This fixed housing holds a drum's gearmotor and reaches into the turning drum from behind. Distances run aft from the gearhead's face.

The gearmotor is 42 mm across and 147 long, with a 28 mm pilot 2 mm long and four M4 threads on a 35 mm circle. Its coupling dog ends 7.5 mm ahead of the face. The drum's tail bearing, bore 50, sits from 140 to 147 and may slide 1 mm aft before it must be stopped. A seal sleeve with a 55 mm bore covers 151 to 178. At 178 an end cap closes the housing with a 42.96 mm spigot, 9 long with an O-ring, and six M3 on a 49 mm circle. The drum slides on from the front; its bore is 53 mm and may run 1 mm off.

Loads are 9.9 N m, 91 N at the bearing and an estimated 450 N aft in a bump. The motor sheds 42 W for up to 16 minutes, and the heat leaves through the cap. 100 a year.

Heat and alignment decide this part. It is one piece of 6061, turned from bar, so no joint interrupts the heat's way to the cap. The motor's pilot, the bearing's seat and the sleeve's seat are cut in one chucking, which keeps them in line.

The 42.1 mm bore leaves only a film for thermal paste round the motor. The front is 49.6 mm outside, so the 50 mm bearing passes over it freely. This leaves a 3.75 mm wall with 540 mm² of section, or about 1.1 K per watt for each 100 mm.

The bearing slides on a 49.98 mm seat. A 53 mm shoulder stands 1 mm behind it and takes the bump. Then comes the 54.95 mm seat for the sleeve.

The front wall is 6 mm thick and ends 1.5 mm short of the dog. At the rear the wall grows to 6 mm, which gives the six M3 threads room beside the 43 mm bore for the cap. The outside is hard-anodised.

The model, in build123d:

```python
"""Pod. z runs aft from its front end, which lies 6 mm ahead of the gearhead's face."""

import math
from build123d import *

PITCH = {2: 0.4, 2.5: 0.45, 3: 0.5, 4: 0.7, 5: 0.8, 6: 1}
POD_PCD = 49
GEARHEAD_PCD = 35
POD_Y = 349
POD_L = 184
GEARMOTOR_Y = 355
POD = [(28, 0), (49.6, 0, 1), (49.6, 140), (49.98, 143), (49.98, 154), (53, 154), (53, 156), (54.95, 156, 0.5), (54.95, POD_L, 0.3),
       (43, POD_L, 0.6), (43, 155), (42.1, 153), (42.1, 6), (28, 6)]  # motor and cap are set in thermal paste, as the heat leaves through the cap
X, Y, Z = Vector(1, 0, 0), Vector(0, 1, 0), Vector(0, 0, 1)


def across(axis, at):
    """The sketch plane across an axis; its coordinates are the other two, in the order x, y, z."""
    return Plane(axis * at, x_dir=Y if axis == X else X, z_dir=-Y if axis == Y else axis)


def on(axis, at, points):
    return [across(axis, at).from_local_coords(p) for p in points]


def polar(r, angle):
    return r * math.cos(math.radians(angle)), r * math.sin(math.radians(angle))


def bolt_circle(d, count, start=0):
    return [polar(d / 2, start + 360 * k / count) for k in range(count)]


def facing(at, out, x=None):
    """A place whose z points along out."""
    x = x or (Y if abs(out.X) > 0.9 else X)
    return Plane(Vector(at), x_dir=x - out * x.dot(out), z_dir=out).location


def outline(corners):
    """A polygon from (u, v) or (u, v, radius)."""
    if sum(a[0] * b[1] - a[1] * b[0] for a, b in zip(corners, corners[1:] + corners[:1])) < 0:
        corners = corners[::-1]
    with BuildSketch() as sketch:
        Polygon(*[c[:2] for c in corners], align=None)
        for u, v, r in (c for c in corners if len(c) == 3):
            fillet(sketch.vertices().sort_by_distance((u, v, 0))[0], r)
    return sketch.sketch


def drill(points, way, d, depth, point=False):
    top = (Align.CENTER, Align.CENTER, Align.MIN)
    with Locations(*[facing(p, way) for p in points]):
        Cylinder(d / 2, depth, align=top, mode=Mode.SUBTRACT)
        if point:
            with Locations((0, 0, depth)):
                Cone(d / 2, 0, d / 2 * math.tan(math.radians(20)), align=top, mode=Mode.SUBTRACT)


def tap(points, way, d, depth, spare=2):
    """A blind thread, with its tap drill some spare pitches deeper: fewer where a sealed wall lies behind it."""
    drill(points, way, d - PITCH[d], depth + spare * PITCH[d], point=True)
    drill(points, way, d, depth)


def half_section(rows):
    """(radius, z) round a turned outline, with its chamfers."""
    points, corners = [], [Vector(row[0] / 2, row[1]) for row in rows]
    for k, (row, corner) in enumerate(zip(rows, corners)):
        near = [corner + (other - corner).normalized() * row[2] for other in (corners[k - 1], corners[(k + 1) % len(rows)])] if len(row) == 3 else [corner]
        points += [(p.X, p.Y) for p in near]
    return points


def turn(rows):
    revolve(Plane.XZ * outline(half_section(rows)), Axis.Z)


with BuildPart() as pod:
    turn(POD)
    drill(on(Z, 0, bolt_circle(GEARHEAD_PCD, 4, 45)), Z, 4.3, GEARMOTOR_Y - POD_Y)  # face of a 42 mm planetary gearhead
    tap(on(Z, POD_L, bolt_circle(POD_PCD, 6)), -Z, 3, 11)

result = pod.part
```
